This is the back half of a robot's right hand. It joins the wrist and holds a weapon's tubular handle, which a separate palm piece clamps from the front. 150 a year.
- Datum: the centre of the wrist's face; x to the robot's left, y toward the back of the hand, z up.
- Wrist: four M3 threads on a 12 mm circle, at 45° to x and y, a 5 mm pilot 1 mm high, and a 3 mm dowel at y = 9, 2.6 mm high. The screws bear on a metal washer, 18 mm across and 2 mm thick, and come from below.
- Handle: 13 mm across, its middle at x −2, z −33, square to y and falling 31° toward −x. It has a 4 mm hole in its rear side, 19 mm from the middle toward the low end, and must neither slide nor turn.
- The palm fills the front from y = −0.4, below z = −9.4. Two M3 screws run through it along y at x −2, z −18 and −48, into a knuckle plate at y = 18. The plate's fingers pass under the hand, from z = −60.4 down.
- Loads: 0.2 kg carried, and blows of 80 N.
- Keep within 70 × 45 × 70 mm.

A hollow hand with a slanted seat and a wrist plate has undercuts in several directions, so I print it in PA12 powder and paint it black.

The wrist plate is 36 × 30 × 6 mm. The washer sinks 2 mm into it, which leaves 4 mm of nylon under clamping pressure. An 18.6 mm way from below lets in washer and driver before the knuckle plate, whose fingers cover it, and the handle are fitted.

Below z = −9 only the half behind y = 0 remains, with 2.5 mm walls. Two ribs, 19 mm each side of the handle's middle, cradle it about halfway out to the edges of the hand, 38 mm apart, against its leverage. The seat is open to the front, so the handle drops in and the palm clamps it.

A 3.6 mm peg on one rib enters the handle's hole. It stops sliding and turning even if the clamp loosens.

The palm's screws pass through 8 mm posts on the back wall.

The model, in build123d:

```python
"""Fist right."""

import math
from functools import cache
from build123d import *

X, Y, Z = Vector(1, 0, 0), Vector(0, 1, 0), Vector(0, 0, 1)
CUT = Mode.SUBTRACT
UPRIGHT = (Align.CENTER, Align.CENTER, Align.MIN)
GAP = 0.4
CLEAR = {2: 2.4, 2.5: 2.9, 3: 3.4, 4: 4.5, 5: 5.5}  # ISO 273 medium
BOSS_D = 8
DOWEL = (3, 6)
DRIVE_D = 42
OUTPUT_PCD = 12
DOWEL_R = 9
PILOT_D = 5
PILOT_H = 1
WRIST_PLATE, FIST_HALF, FIST_WALL, FIST_BEVEL = (36, 30, 6), 18, 2.5, 2
WRIST_WASHER = (18, 2)  # spreads the four screws' load on the nylon
FIST = ((-29, -6), (31, -6), (32, -52), (25, -60), (-22, -60), (-22, -45), (-29, -38))
PALM_TOP = -9
PALM_SCOOP_DEPTH = 3
FIST_SCREWS = ((2, -18), (2, -48))
FIST_BOSS_Y = 9
HANDLE_D = 13
HANDLE_Z = -33
HANDLE_SLANT = 31
HANDLE_BUTT = 50
CRADLE, CRADLE_AT, HANDLE_PEG = (6, 21), 19, 4


def polar(r, angle, z=0.0):
    return Vector(r * math.cos(math.radians(angle)), r * math.sin(math.radians(angle)), z)


def ring_of(pcd, z=0.0, start=45, count=4):
    return [polar(pcd / 2, start + k * 360 / count, z) for k in range(count)]


def both(corners):
    """The corners of a left half, and those of the right."""
    return [*corners, *((-c[0], *c[1:]) for c in reversed(corners) if c[0])]


def peg(at, along, d, length, mode=Mode.ADD):
    with Locations(Plane(Vector(at), z_dir=along)):
        Cylinder(d / 2, length, align=UPRIGHT, mode=mode)


def block(low, high, mode=Mode.ADD):
    with Locations((Vector(low) + Vector(high)) / 2):
        Box(*(abs(b - a) for a, b in zip(low, high)), mode=mode)


def outline(corners, radius=0, grow=0):
    with BuildSketch() as shape:
        turn = sum(a[0] * b[1] - a[1] * b[0] for a, b in zip(corners, [*corners[1:], corners[0]]))
        Polygon(*(corners if turn > 0 else corners[::-1]), align=None)
        if grow:
            offset(amount=grow, kind=Kind.INTERSECTION)
        if radius:
            fillet(shape.vertices(), radius)
    return shape.sketch


def prism(shape, axis, start, end, mode=Mode.ADD):
    """Extrudes a sketch along X (drawn in y, z), Y (drawn in x, z) or Z (drawn in x, y)."""
    plane, way = {"X": (Plane.YZ, X), "Y": (Plane.XZ, Y), "Z": (Plane.XY, Z)}[axis]
    extrude(Pos(way * start) * (plane * shape), end - start, dir=way, mode=mode)


HANDLE_WAY = Vector(math.cos(math.radians(HANDLE_SLANT)), 0, -math.sin(math.radians(HANDLE_SLANT)))
HANDLE_AT = Vector(FIST_SCREWS[0][0], 0, HANDLE_Z)


def fist_shell():
    rows = ((-FIST_HALF, -FIST_BEVEL), (FIST_BEVEL - FIST_HALF, 0), (FIST_HALF - FIST_BEVEL, 0), (FIST_HALF, -FIST_BEVEL))
    loft([Pos(Y * y) * (Plane.XZ * outline(FIST, 0, by)) for y, by in rows], ruled=True)
    prism(outline([(x, min(z, PALM_TOP - GAP)) for x, z in FIST], 0, -FIST_WALL), "Y", FIST_WALL + PALM_SCOOP_DEPTH - FIST_HALF, FIST_HALF - FIST_WALL, CUT)
    with Locations(*(Plane(HANDLE_AT + HANDLE_WAY * way * CRADLE_AT + Y, x_dir=HANDLE_WAY, z_dir=Y) for way in (1, -1))):
        Box(*CRADLE, 2 * FIST_HALF - FIST_WALL - PALM_SCOOP_DEPTH)


def handle_seat():
    peg(HANDLE_AT - HANDLE_WAY * HANDLE_BUTT, HANDLE_WAY, HANDLE_D, 2 * HANDLE_BUTT, CUT)


@cache
def make_fist_left():
    with BuildPart() as fist:
        fist_shell()
        block((-DRIVE_D, -DRIVE_D, PALM_TOP), (DRIVE_D, 0, -2 * DRIVE_D), CUT)
        prism(outline(both([(WRIST_PLATE[0] / 2, WRIST_PLATE[1] / 2), (WRIST_PLATE[0] / 2, -WRIST_PLATE[1] / 2)]), 5), "Z", -WRIST_PLATE[2], 0)
        for x, z in FIST_SCREWS:
            peg((x, FIST_BOSS_Y, z), Y, BOSS_D, FIST_HALF - FIST_BOSS_Y)
            peg((x, 0, z), Y, CLEAR[3], FIST_HALF, CUT)
        handle_seat()
        with Locations(Plane(HANDLE_AT, x_dir=HANDLE_WAY, z_dir=-Y)):
            Box(2 * HANDLE_BUTT, HANDLE_D + GAP, FIST_HALF, align=UPRIGHT, mode=CUT)
        peg(HANDLE_AT + HANDLE_WAY * CRADLE_AT + Y * (HANDLE_D / 2 + 1), -Y, HANDLE_PEG - GAP, HANDLE_PEG)
        peg(Z * (WRIST_WASHER[1] - WRIST_PLATE[2]), -Z, WRIST_WASHER[0] + 0.6, 2 * DRIVE_D, CUT)
        peg((0, 0, 0), -Z, PILOT_D + 0.3, PILOT_H + 0.5, CUT)
        peg(Y * DOWEL_R, -Z, DOWEL[0] + 0.1, WRIST_PLATE[2], CUT)
        with Locations(*ring_of(OUTPUT_PCD)):
            Cylinder(CLEAR[3] / 2, 3 * WRIST_PLATE[2], mode=CUT)
    return fist.part


piece = make_fist_left()
about = Plane.YZ

with BuildPart() as copy:
    add(piece)
    mirror(about=about, mode=Mode.REPLACE)

result = copy.part
```
